Four million of these a year, eight to a bearing, will carry a chainsaw's clutch drum.

Each one rolls between a 10 h5 shaft and a 16 G6 drum bore, both hardened to 670 HV or more. Measured from the shaft axis, its own axis lies at 6.5 mm. The load on one piece is estimated at 625 N, mostly while it stands still. The drum can tilt by 0.0034 rad, and this must not load an edge.

A plastic pocket guides it: 3.1 mm wide, 10.0 mm between end walls, with 0.2 mm corner radii. It is pressed in sideways through a 2.88 mm mouth. Hanging loose there, parallel to the shaft, it can make a step of up to 0.36 mm against the end of the shaft or drum. Both have 0.3 mm lead-ins, and it must ride over them when the bearing is pushed on by hand.

Expect up to 120 °C, grease and some dirt.

Shaft and bore leave exactly 3 mm, so the diameter is fixed. A length of 9.8 mm leaves 0.2 mm of end play in the pocket.

At 625 N, the 6.8 mm straight part sees √(625 × 113,000 / (π × 6.8 × 1.15)) = 1,700 MPa on the shaft. That calls for bearing steel: 100Cr6, hardened through to 60 to 65 HRC.

Over the last 1.5 mm at each end the track falls away in a shallow arc. Its slope reaches 0.02 rad before the edge radius begins, well above the drum's tilt, so contact never reaches the edge. The edge radius is 0.4 mm. It clears the pocket's corners and, together with the lead-ins, lets the roller ride over the 0.36 mm step instead of butting.

Blanks are cropped from wire and squared up in a closed die, which leaves the ends flat. After hardening, one dressed wheel grinds track, reliefs and radii together. Polishing and oil finish the piece.

The part in FreeCAD (millimetres):

```python
"""Roller, drawn about its own middle with its axis on Z; the shaft axis runs parallel, 6.5 mm away."""

import math

import FreeCAD as App
import Part
from FreeCAD import Vector

SHAFT_D = 10
HOUSING_D = 16
ROLLER_D = (HOUSING_D - SHAFT_D) / 2
ROLLER_L = 9.8
ROLLER_EDGE_R = 0.4
RELIEF, RELIEF_L = 0.02, 1.5  # the track falls away toward each end, so that a tilted drum loads no edge


def on_circle(center, radius, angle):
    """The point of a circle in the XZ plane at an angle from X toward Z."""
    return center + Vector(radius * math.cos(angle), 0, radius * math.sin(angle))


def roller_section():
    """A quarter of the roller's section: x is the radius, z runs from its middle to one end."""
    r, end = ROLLER_D / 2, ROLLER_L / 2

    # the relief arc leaves the track tangentially and would reach the end face RELIEF further in
    relief_r = (RELIEF**2 + RELIEF_L**2) / (2 * RELIEF)
    relief_center = Vector(r - relief_r, 0, end - RELIEF_L)

    # the edge rounding touches the relief arc from inside, and the end face
    angle = math.asin((RELIEF_L - ROLLER_EDGE_R) / (relief_r - ROLLER_EDGE_R))
    edge_center = on_circle(relief_center, relief_r - ROLLER_EDGE_R, angle)

    middle = Vector(0, 0, 0)
    top = Vector(0, 0, end)
    track_start = Vector(r, 0, 0)
    track_end = Vector(r, 0, end - RELIEF_L)
    relief_end = on_circle(relief_center, relief_r, angle)
    edge_end = Vector(edge_center.x, 0, end)

    outline = [
        Part.LineSegment(top, middle),
        Part.LineSegment(middle, track_start),
        Part.LineSegment(track_start, track_end),
        Part.Arc(track_end, on_circle(relief_center, relief_r, angle / 2), relief_end),
        Part.Arc(
            relief_end,
            on_circle(edge_center, ROLLER_EDGE_R, (angle + math.pi / 2) / 2),
            edge_end,
        ),
        Part.LineSegment(edge_end, top),
    ]
    return Part.Face(Part.Wire([curve.toShape() for curve in outline]))


quarter = roller_section()
half = quarter.revolve(Vector(0, 0, 0), Vector(0, 0, 1), 360)
roller = half.fuse(half.mirror(Vector(0, 0, 0), Vector(0, 0, 1)))

result = roller
Part.show(result)
```
